Between a robot's shank and its foot sits a universal joint, and this is its middle piece. The pitch axis runs across the leg; the roll axis runs fore and aft, 17.5 mm lower. Each has an 8 mm hardened pin that slides in by hand, must be locked in this piece, and turns in its neighbour's bushes. At mid-length each pin has a flat, 6 mm long and 0.5 mm deep. The shank's bush faces are 32 mm apart and the foot's 22.2 mm. The pins bring up to 3.7 kN. The piece must also stop the foot at 17° of roll to either side, against 35 N m, by meeting the foot's flat plate, whose top lies 18 mm below the roll axis. Dust and floor dirt reach it. 3,000 are needed each year.

The roll stop settles the material. A keel reaches 20 mm to each side, and the last 6 mm of its underside slope at 17°, so they lie flat on the foot's plate. The contact is about 12.3 mm from the roll axis, so 35 N m presses with 2.85 kN.

Where the keel leaves the eye it is 8 mm thick and 10 mm high. The force acts 9.5 mm further out and gives about 200 MPa. That is beyond a cast aluminium such as A356, so I use 42CrMo4, investment cast and blackened.

Two crossed eyes, 15 mm across, are 31.8 and 22 mm long, which leaves 0.2 mm of total end play between the bushes. Their bores are reamed to 8.02 mm for the sliding pins. An M4 set screw thread in each eye locks its pin.

CAD program (OpenSCAD, mm):

```openscad
// Ankle cross. Its origin is the middle of the pitch axis, 17.5 above the roll axis; x runs across the leg, and -y is forward.

$fn = 96;
eps = 0.01;

ANKLE_DROP = 17.5;
SOLE_DROP = 35;
LEAD_IN = 0.4;

FORK_INSIDE = 17;
PIN_D = 8;
BUSH_FLANGE = 1;
JOURNAL_PLAY = 0.02;

// half lengths of its two eyes, and their diameter
CROSS_WIDE = FORK_INSIDE - BUSH_FLANGE - 0.1;
CROSS_LONG = 11;
CROSS_EYE = 15;

ROLL_STOP = 17;         // degrees at which the cross's keel lies on the foot's plate
KEEL = [20, 8, 6, 4];   // its half width, thickness, the length of that face, its height at the tips
KEEL_ROUND = 1;
SET_SCREW = 4;

SOLE = 10;
FOOT_PLATE = 7;
INSOLE = SOLE - SOLE_DROP;

module pitch_axle() {
    rotate([60, 0, 0]) rotate([90, 0, 90]) children();
}

module roll_axle() {
    translate([0, 0, -ANKLE_DROP]) rotate([90, 90, 0]) children();
}

// Height of the keel's underside at x, about the roll axis.
function under(x) = (INSOLE + FOOT_PLATE) / cos(ROLL_STOP) + x * tan(ROLL_STOP);

// Seen from the front, about the roll axis.
module keel_outline() {
    half = KEEL[0];
    inner = half - KEEL[2];
    peak = -KEEL[3] / 2;
    slope = (under(half) + KEEL[3] - peak) / half;
    round_x = half - KEEL_ROUND;
    round_z = peak + slope * round_x - KEEL_ROUND * sqrt(1 + slope * slope);

    hull() {
        polygon([
            [0, peak],
            [half, under(half)],
            [inner, under(inner)],
            [-inner, under(inner)],
            [-half, under(half)]
        ]);
        for (side = [-1, 1])
            translate([side * round_x, round_z]) circle(r = KEEL_ROUND);
    }
}

module cross_casting() {
    rotate([0, 90, 0])
        cylinder(d = CROSS_EYE, h = 2 * CROSS_WIDE, center = true);
    translate([0, 0, -ANKLE_DROP]) {
        rotate([90, 0, 0])
            cylinder(d = CROSS_EYE, h = 2 * CROSS_LONG, center = true);
        linear_extrude(height = ANKLE_DROP)
            offset(r = 2) square(8, center = true);
        rotate([90, 0, 0])
            linear_extrude(height = KEEL[1], center = true) keel_outline();
    }
}

// A reamed bore along z with a lead-in at its top.
module ream(d, half) {
    r = d / 2;
    rotate_extrude()
        polygon([
            [0, -half - eps],
            [r, -half - eps],
            [r, half - LEAD_IN],
            [r + LEAD_IN + eps, half + eps],
            [0, half + eps]
        ]);
}

// A set screw's hole, from the bore out through the eye along y.
module tap() {
    rotate([-90, 0, 0]) cylinder(d = SET_SCREW, h = CROSS_EYE / 2 + eps);
}

difference() {
    cross_casting();
    pitch_axle() {
        ream(PIN_D + JOURNAL_PLAY, CROSS_WIDE);
        tap();
    }
    roll_axle() {
        ream(PIN_D + JOURNAL_PLAY, CROSS_LONG);
        tap();
    }
}
```
